An idler wheel at the end of a robot's swinging track needs an axle. The wheel comes in two halves with one bearing between them, and all of it turns together. Distances are from the bearing's middle.
- Bearing bore 12 mm, width 12 mm. The axle must stay put in it.
- Each wheel half has a 12.05 mm bore from 6 to 28 mm, and has to slide on by hand.
- A cap on each end, 3 mm thick with a 6.6 mm hole, must squeeze the halves against the bearing. An M6 × 12 screw holds each cap.
- Load 330 N, at worst all on one half, 17.5 mm from the middle.
- Wet, salty and muddy; 160 a year.

A plain pin does this, so I use ground 303 stainless bar, faced and tapped at both ends. It stands up to mud, but can pit in salt and has to be rinsed.

The diameter is 12.01 mm over the whole length. That is a light press in the bearing and still leaves 0.04 mm in the wheel bores, so no step is needed.

The pin is 55 mm long and ends at ±27.5 mm, 0.5 mm short of the wheel halves. The caps therefore bear on the wheels and clamp them, not on the pin. The screws reach 8.5 mm into the M6 threads, which are 12 mm deep.

Bending is greatest at the bearing's edge: 330 N × 11.5 mm / 170 mm³ = 22 MPa. The tapping drill stops 12.5 mm from the middle, so the pin is solid there. A 0.5 mm bevel leads each end into the bearing.

CAD program (FreeCAD, mm):

```python
"""Tip axle."""

import FreeCAD as App
import Part
from FreeCAD import Vector

BELT_W = 50
WHEEL_W = BELT_W + 1
RING_T = 2
TIP_BEARING = (12, 28, 12)
PITCH = {2: 0.4, 2.5: 0.45, 3: 0.5, 4: 0.7, 5: 0.8, 6: 1, 8: 1.25, 10: 1.5, 12: 1.5, 16: 1.5}
JOURNAL = 0.01


def hole(z, d, depth):
    """A hole that sinks below z; a negative depth runs above it."""
    return Part.makeCylinder(d / 2, abs(depth), Vector(0, 0, z), Vector(0, 0, -1 if depth > 0 else 1))


def tapped(z, size, depth):
    """Blind thread, drilled three pitches deeper."""
    drilled = depth + 3 * PITCH[size] * (1 if depth > 0 else -1)
    return [hole(z, size, depth), hole(z, size - PITCH[size], drilled)]


end = WHEEL_W / 2 + RING_T
axle = Part.makeCylinder((TIP_BEARING[0] + JOURNAL) / 2, 2 * end, Vector(0, 0, -end))
axle = axle.makeChamfer(0.5, [e for e in axle.Edges if isinstance(e.Curve, Part.Circle)])
for side in (-1, 1):
    for tool in tapped(side * end, 6, side * 12):
        axle = axle.cut(tool)

result = axle.removeSplitter()
Part.show(result)
```
